Twelve screw heads show at the foot of a robot's arm. Cover them with a part that a fitter can take off without tools of its own and without parting the arm. 100 a year.

Heights are from the joint housing's face, which is 149 across.
- A metal rim 146 across reaches from 0 to 9. It has a groove 1 deep from height 3.25 to 5.75.
- The screw heads stand on the rim up to height 14, within a diameter of 140.5.
- From there on a painted tube, 114.4 across, runs up for half a metre and ends in a larger joint.

The cover goes on before that tube does and can't come off past its far end. To reach the screws it must slide up along the tube. It carries no load but turns with the arm, near people's hands. Indoor air.

A snap ring in PA12 needs no screws, and printing suits its undercut beads at this volume.

The skirt is 2.2 thick with a bore of 147.6, which leaves 0.8 all round the rim. Only three beads, each 12° long, reach in, 0.5 past the rim's edge. As they ride over it the ring bends inward between them and uses the 0.8 of play. A full bead would have to stretch the whole ring. Both sides of a bead slope at 45°, so it snaps on and off.

Above the screw heads the wall slopes in to a bore of 115 at height 45. That leaves about 0.3 round the painted tube, so the collar closes neatly and still slides up for service.

A notch 10 wide and 1.5 high at the lower edge, midway between two beads where the ring bends easily, takes a screwdriver. The skirt's outer edges are chamfered for hands.

CAD program (build123d, mm):

```python
"""Collar. Hides the upper arm's screws. Three short beads snap into the flange's groove; the ring bends between them."""

import math
from types import SimpleNamespace as Sizes
from build123d import *

ADD, CUT = Mode.ADD, Mode.SUBTRACT


def both(v, middle=0):
    return middle - v, middle + v


def outline(*corners):
    """A closed sketch through corners (u, v) or (u, v, radius)."""
    points, turns = [Vector(c[0], c[1]) for c in corners], []
    for k, (p, c) in enumerate(zip(points, corners)):
        if len(c) < 3 or not c[2]:
            turns.append((p, None, p))
            continue
        a, b = (points[k - 1] - p).normalized(), (points[(k + 1) % len(points)] - p).normalized()
        half = math.radians(a.get_angle(b)) / 2
        leg = c[2] / math.tan(half)
        turns.append((p + a * leg, p + (a + b).normalized() * (c[2] / math.sin(half) - c[2]), p + b * leg))
    with BuildSketch() as sketch:
        with BuildLine():
            for (start, middle, end), (following, _, _) in zip(turns, turns[1:] + turns[:1]):
                if middle is not None:
                    ThreePointArc(start, middle, end)
                if (following - end).length > 1e-6:
                    Line(end, following)
        make_face()
    return sketch.sketch


def chamfered(corners):
    """Corners (u, v, size) become chamfers."""
    points, out = [Vector(c[0], c[1]) for c in corners], []
    for k, (p, c) in enumerate(zip(points, corners)):
        sides = (points[k - 1], points[(k + 1) % len(points)])
        out += [tuple(p + (q - p).normalized() * c[2])[:2] for q in sides] if len(c) > 2 else [c]
    return out


def spun(*corners, at=Location(), mode=ADD):
    """Revolves the half section (r, z) or (r, z, chamfer) about the Z of at."""
    revolve(at * (Plane.XZ * outline(*chamfered(corners))), Axis.Z.located(at), mode=mode)


def prism(sketch, start, end, plane=Plane.XY, mode=ADD):
    """Extrudes a sketch between two heights over a plane."""
    extrude(plane.offset(start) * sketch, end - start, dir=plane.z_dir, mode=mode)


def oblong(us, vs, r=0):
    return outline((us[0], vs[0], r), (us[1], vs[0], r), (us[1], vs[1], r), (us[0], vs[1], r))


def block(xs, ys, zs, r=0, mode=ADD):
    prism(oblong(xs, ys, r), *zs, mode=mode)


def finished(part):
    """The solid, with its hole table and its threads."""
    solid = part.part
    solid.holes = getattr(part, "holes", [])
    solid.threads = getattr(part, "threads", []) + [
        {"male": False, "d": row["d"], "pitch": row["pitch"], "from": list(spot), "to": list(Vector(spot) + Vector(row["way"]) * row["depth"])}
        for row in solid.holes if row["tap"] for spot in row["spots"]]
    return solid


BALL_BEARING_WIDTH = 7
UPPER_TUBE = 114.3
COLLAR_H = 45
STANDOFFS = (5, 6)
READ_HEAD_T = 1.6
RING_H = 3
LARGE = Sizes(name="Large", shaft=30, bore=23, tube=20.5, tube_bore=18.5, tube_stock=20.637, rotor_seat=33.5, stack=58, ring=42, ring_bore=24, board=98, board_hole=26,
              bearing="ball bearing 6806-2Z 30x42x7", clip=(27.6, 1.5, 3.4), clip_grams=3, power="XT60", motor="Mini-Fit 6")
LARGE_BRAKE = Sizes(name="Large", d=76, h=18, screw=25, torque=4, grams=420)


def joint_sizes(**given):
    """A joint's sizes, with the heights of its stack."""
    J = Sizes(**given)
    J.skirt = J.gear + 1
    J.web_foot = J.flange + J.spline_h
    J.web_top = J.web_foot + J.web
    J.front_top = J.web_top + J.front
    J.front_bearing = J.front_top + 2 - BALL_BEARING_WIDTH
    J.seal = J.front_bearing - 5
    J.stator_foot = J.front_top + 4
    J.rear_bearing = J.stator_foot + J.stator_h + 2
    J.sleeve_top = J.rear_bearing + BALL_BEARING_WIDTH + 2
    J.brake_top = J.sleeve_top + J.brake.h
    J.read_head = J.brake_top + STANDOFFS[0]
    J.motor_ring, J.output_ring = J.read_head - 1 - RING_H, J.read_head + READ_HEAD_T + 1
    J.board = J.read_head + READ_HEAD_T + STANDOFFS[1]
    J.nose = J.web_foot - 0.5 - J.generator
    J.journals = (J.nose + J.generator, J.front_bearing + BALL_BEARING_WIDTH), (J.rear_bearing, J.sleeve_top - 0.5)
    J.cap_circle = (J.d + J.bore) / 2
    J.grip = J.outer_screw - J.flange - J.ring_h
    J.ceiling = J.web_foot - 1.5
    J.lift = J.outer_screw + J.screw + 0.5 - J.ceiling
    return J


SHOULDER = joint_sizes(name="Shoulder", kit=LARGE, brake=LARGE_BRAKE, core=2.6, d=150, long=194, axis=102, branch=90, bore=138, pilot=112, seat=17, screw=5, cap_screw=3,
                       size=32, ratio=120, gear=142, ring_h=27, outer_circle=132, outer_screw=45, spline=110, spline_h=42, spline_circle=100, spline_screw=20, cup=80, generator=14,
                       flange=7, web=9, web_hole=84, front=8, front_d=134, sleeve_circle=118, sleeve_lip=6, sleeve_screw=25, sleeve=102, stator=94, stator_h=38, rotor=56,
                       gear_grams=(1350, 1300, 450), motor_grams=(760, 240), motor="3.7 N m, 900 W", rated=281, peak=459)
COLLAR_BEAD, COLLAR_PLAY, COLLAR_CATCH, BEAD_SPAN = 4.5, 0.8, 0.5, 12

rim = SHOULDER.d / 2 - 2
r, inner, neck, tip = rim + 3, rim + COLLAR_PLAY, UPPER_TUBE / 2 + 0.35, rim - COLLAR_CATCH
ramp = inner - tip
bead = outline((inner + 1, COLLAR_BEAD + 0.65 + ramp), (inner, COLLAR_BEAD + 0.65 + ramp), (tip, COLLAR_BEAD + 0.65), (tip, COLLAR_BEAD - 0.2),
               (inner, COLLAR_BEAD - 0.2 - ramp), (inner + 1, COLLAR_BEAD - 0.2 - ramp))
with BuildPart() as part:
    spun((inner, 0), (r, 0, 0.8), (r, 24, 2), (neck + 3, COLLAR_H), (neck, COLLAR_H), (neck, COLLAR_H - 2), (inner, 22.5))
    for angle in (0, 120, 240):
        revolve(Rot(0, 0, angle - BEAD_SPAN / 2) * (Plane.XZ * bead), Axis.Z, BEAD_SPAN)
    block((-r - 1, 1 - inner), both(5), (0, 1.5), mode=CUT)  # pry notch on the far side

result = finished(part)
```
